On the back of a lunar rover a connector faces upward and parts from the lander as the rover drops. This part holds it. Seen from behind, the datum is a point on the rear wall, x right, y up, z out of the wall, mm.

- Connector: flange underside at y 0, centre at z 15; two M2.5 x 6 screws 25 apart along x; a body of 18 x 9 hangs 9 below the flange.
- Its springs push down with 3.2 N until it parts.
- Wall: M2.5 threads at (-18, 7), (15, 18) and (15, -20), in a print whose hole pattern may be 0.3 off.
- A cable leaves the wall at (0, -23) and runs up to the connector; leave it free.
- Rear wheels reach 63 out from the wall; stay inside that.
- It must bear knocks in handling.

Weight counts. Three a year.

A shelf, an open truss and a back plate at right angles, with screw bosses, would need bends and welds in sheet metal. Sintered in PA12 on its back, it is one light piece without tooling.

The shelf is 48 mm wide, 3 mm thick and 24 mm deep. The connector's body drops through a slot with 0.2 mm of play a side. Two 8 mm bosses hold heat-set M2.5 inserts, because threads cut in nylon would wear.

A triangular truss, 5 mm thick with 3 mm bars, holds one end of the shelf, and a small gusset the other. The truss reaches 42 mm out, well inside the wheels. A rib at its foot backs it against a knock from the side.

The back plate is cut away at the lower left, so the cable comes out freely. Its three holes are 2.9 mm, since both hole patterns are printed and differ by up to 0.3 mm.

CAD program (CadQuery, mm):

```python
"""Lattice bracket. A shelf for the lander connector, on a triangular truss. z = 0 bears on the rear wall."""

import cadquery as cq

BOSS_D = 8
CLEAR = {1.6: 1.8, 2: 2.2, 2.5: 2.7, 3: 3.4, 4: 4.3, 5: 5.5}
INSERT_L = {2: 4, 2.5: 4, 3: 5, 4: 8}
WALL_PLAY = 0.2
BRACKET_W = 48
BRACKET_T = 3
TRUSS_UP, TRUSS_DOWN, TRUSS_OUT, TRUSS_BAR, TRUSS_T, SHELF_OUT = 24, 26, 42, 3, 5, 24
BRACKET_HOLES = [(-18, 7), (15, 18), (15, -20)]
BRACKET_HOLE_D = 2.9  # ISO 273 medium for M2.5: bracket and wall are both printed, and their hole patterns differ by up to 0.3
UMBILICAL_OUT = 15
UMBILICAL_PITCH = 25
UMBILICAL_W = 18
UMBILICAL_D = 9


def inset(a, b, c, distance):
    """The corners of the triangle a, b, c with its sides moved inward."""
    sides = (b - c).Length, (c - a).Length, (a - b).Length
    centre = (a * sides[0] + b * sides[1] + c * sides[2]) / sum(sides)
    radius = (b - a).cross(c - a).Length / sum(sides)
    return [centre + (corner - centre) * (1 - distance / radius) for corner in (a, b, c)]


half, t = BRACKET_W / 2, BRACKET_T
# the middle lines of the outer bars
head, heel, toe = inset(cq.Vector(TRUSS_UP, t), cq.Vector(-TRUSS_DOWN, t), cq.Vector(-TRUSS_DOWN, TRUSS_OUT), TRUSS_BAR / 2)
back, slope, sole = (head + heel) / 2, (head + toe) / 2, (heel + toe) / 2

plate = (
    cq.Workplane("XY")
    .polyline([(-half, -t), (half - 14, -t), (half - 14, -TRUSS_DOWN), (half, -TRUSS_DOWN), (half, TRUSS_UP), (half - 14, TRUSS_UP), (half - 14, 12), (-half, 12)])
    .close()
    .extrude(t)
)

truss = (
    cq.Workplane("YZ", origin=(half - TRUSS_T, 0, 0))
    .polyline([(TRUSS_UP, 0), (TRUSS_UP, t), (-TRUSS_DOWN, TRUSS_OUT), (-TRUSS_DOWN, 0)])
    .close()
    .extrude(TRUSS_T)
)
for corners in ((head, back, slope), (back, heel, sole), (slope, sole, toe), (back, sole, slope)):
    window = (
        cq.Workplane("YZ", origin=(half - TRUSS_T, 0, 0))
        .polyline(inset(*corners, TRUSS_BAR / 2))
        .close()
        .extrude(TRUSS_T)
        .edges("|X")
        .fillet(1)
    )
    truss = truss.cut(window)

shelf = cq.Workplane("XY").box(BRACKET_W, t, SHELF_OUT, centered=(True, True, False)).translate((0, -t / 2, 0))
gusset = (
    cq.Workplane("YZ", origin=(-half, 0, 0))
    .polyline([(0, t), (12, t), (0, SHELF_OUT)])
    .close()
    .extrude(t - 1)
)
brace = (  # against a knock from the side
    cq.Workplane("XZ", origin=(0, -TRUSS_DOWN, 0))
    .polyline([(half - 14, t), (half, t), (half, TRUSS_OUT - 2 * t), (half - TRUSS_T, TRUSS_OUT - 2 * t)])
    .close()
    .extrude(-t)
)
bracket = plate.union(truss).union(shelf).union(gusset).union(brace)

bracket = (
    bracket
    .copyWorkplane(cq.Workplane("XZ", origin=(0, 0, UMBILICAL_OUT)))
    .rarray(UMBILICAL_PITCH, 1, 2, 1)
    .circle(BOSS_D / 2)
    .extrude(2 * t)
    .rarray(UMBILICAL_PITCH, 1, 2, 1)
    .circle((2.5 + 1) / 2)
    .cutBlind(INSERT_L[2.5])
    .rarray(UMBILICAL_PITCH, 1, 2, 1)
    .circle(CLEAR[2.5] / 2)
    .cutBlind(2 * t)
    .pushPoints([(0, 0)])
    .rect(UMBILICAL_W + 2 * WALL_PLAY, UMBILICAL_D + 2 * WALL_PLAY)
    .cutBlind(2 * t)
    .copyWorkplane(cq.Workplane("XY"))
    .pushPoints(BRACKET_HOLES)
    .circle(BRACKET_HOLE_D / 2)
    .cutBlind(t)
)

result = bracket
```
